Two of these hold a 9.5 kg battery down in a mobile robot that crosses sills, and must let it slide out lengthwise without being undone. Heights are from the floor plate and widths from the battery's midline. The battery is 140 mm wide and its top lies at 112 mm; it rests in a tray whose sides reach out to 74.5 mm. M5 threads in the plate lie at ±88 mm. A half-round sponge cushion, 10 mm high and 80 mm long, goes between strap and battery and should be squeezed by about 3 mm. Cables pass overhead from 123 mm up. Allow for a bump that throws the battery up with its own weight. 400 a year.

The strap should stay put while the battery moves, so it is a bridge that never touches the pack. I bend a top hat from a 30 mm wide strip of 2 mm DC01 and zinc plate it.

Its crown's underside lies at 119 mm, 7 mm above the battery; the 10 mm cushion fills that gap and is squeezed by 3. The top at 121 mm stays below the cables. The legs stand 150 mm apart inside, which clears the tray by 0.5 mm a side.

A bump of 93 N, shared by two straps, puts 47 N on each. Taken at mid-span over 152 mm, with the corners free to turn, that is 1.8 N m and about 90 MPa.

The feet reach out to 97 mm, with 6.5 mm holes for the M5 screws, because four bends lie between one hole and the other and their errors add up.

The part in CadQuery (millimetres):

```python
"""Battery strap. Bridges the tray well clear of the battery; its cushion presses the battery down."""

import cadquery as cq

BATTERY_SIZE = (380, 140, 110)
TRAY_T = 2
TRAY_PLAY = 2.5
STRAP_W = 30
STRAP_SCREW_Y = 88
STRAP_PLAY = 0.5
CUSHION_R = 10
CUSHION_SQUEEZE = 3
STRAP_H = TRAY_T + BATTERY_SIZE[2] + CUSHION_R - CUSHION_SQUEEZE
SLACK = {3: 4.2, 4: 5.5, 5: 6.5, 6: 7.5}  # where the mating holes lie across bends or welds


def pair(at, half):
    """Two spots, half to each side of at along y."""
    return [(at[0], at[1] + side * half) for side in (-1, 1)]


def hat(span, high, brim, t, width):
    """A top-hat strip that stands on its brims: span between the middles of its legs, high over all."""
    half = [
        (span / 2 + t / 2, high),
        (span / 2 + t / 2, t),
        (span / 2 + brim, t),
        (span / 2 + brim, 0),
        (span / 2 - t / 2, 0),
        (span / 2 - t / 2, high - t),
    ]
    return (
        cq.Workplane("YZ")
        .polyline(half + [(-x, y) for x, y in half[::-1]])
        .close()
        .extrude(width / 2, both=True)
        # insides of the bends
        .edges("|X and (not (<Z or >Z or <Y or >Y))")
        .fillet(t)
        # outsides of the bends
        .edges("|X and (<Z or >Z) and (not (<Y or >Y))")
        .fillet(2 * t)
    )


span = BATTERY_SIZE[1] + 2 * (TRAY_PLAY + STRAP_PLAY) + 3 * TRAY_T
strap = (
    hat(span, STRAP_H + TRAY_T, STRAP_SCREW_Y + 9 - span / 2, TRAY_T, STRAP_W)
    .copyWorkplane(cq.Workplane("XY", origin=(0, 0, TRAY_T)))
    .pushPoints(pair((0, 0), STRAP_SCREW_Y))
    .hole(SLACK[5])
)

result = strap
```
